A driverless fork stacker has a tall gap between its lifting mast and each side wall. Please close it, so that nobody reaches the electrics from behind.

Sizes are from the truck's middle and the floor. The mast's flat rear face runs from 273 to 313 mm off the middle and has M6 threads, 12 mm deep, at 307 mm, at heights of 260, 760, 1,120 and 1,470 mm. The wall's inner face is at 408 mm. The wall's lips bound the gap at 193 mm below and 1,541 mm above. The fork carriage moves up and down within 270 mm of the middle.

Under load the mast bends a few millimetres fore and aft, and the wall doesn't; the two must not touch through your part. Allow for a hand pushing with 100 N. Dry halls. We need 600 a year, for left and right.

The part hangs on the mast alone, so it can move past the wall as the mast bends. A flat strip of 2 mm DC01, laser cut and powder coated, is enough. A fold would stiffen it but make it left- or right-handed; flat, the same piece turns over for the other side.

It is 108 mm wide and runs from 296 to 404 mm off the middle. That leaves 4 mm to the wall and 26 mm to the carriage, and laps the mast by 17 mm. From 197 to 1,537 mm high, it stays 4 mm from both lips.

If 200 mm of its height shares a 100 N push at the free edge, the stress is 100 x 91 / 133 = 68 MPa and the edge gives about 1 mm. Midway between the lowest two screws, 500 mm apart, the strip only rests on the mast, so it twists as well. Each half carries 100 x 91 / 2 = 4,550 N mm over 250 mm, on a torsion constant of 108 x 2³ / 3 = 288 mm⁴. That is 32 MPa in shear and 4,550 x 250 / (81,000 x 288) = 0.049 rad, or 4.4 mm more at the edge. About 5 mm in all does no harm: the edge moves along the wall, and the slot stays 4 mm wide. Four 6.6 mm holes match the mast's threads, and the corners are rounded to 4 mm.

The part in CadQuery (millimetres):

```python
"""Mast guard, drawn lying flat: x is measured from the truck's middle, y is the height above the floor."""

import cadquery as cq

HALF = 410
ROOF = 1545
SHEET = 2
ROOF_UNDER = ROOF - SHEET
DECK_Z, DECK_T = 183, 8
DECK_TOP = DECK_Z + DECK_T
MAST_X = 313
MAST_WALL = 12
MAST_WEB = MAST_X - MAST_WALL / 2
MAST_GUARD_Z, MAST_GUARD_SCREW_Z, MAST_GUARD_GAP = (DECK_TOP + 6, ROOF_UNDER - 6), (260, 760, 1120, 1470), 4
CLEAR = {3: 3.4, 4: 4.5, 5: 5.5, 6: 6.6, 8: 9, 10: 11, 12: 13.5}

x0, x1 = MAST_WEB - 11, HALF - SHEET - MAST_GUARD_GAP
y0, y1 = MAST_GUARD_Z

guard = (
    cq.Workplane("XY")
    .moveTo((x0 + x1) / 2, (y0 + y1) / 2)
    .rect(x1 - x0, y1 - y0)
    .extrude(SHEET / 2, both=True)
    .edges("|Z")
    .fillet(4)
    .faces(">Z")
    .workplane(origin=(0, 0, 0))
    .pushPoints([(MAST_WEB, z) for z in MAST_GUARD_SCREW_Z])
    .hole(CLEAR[6])
)

result = guard
```
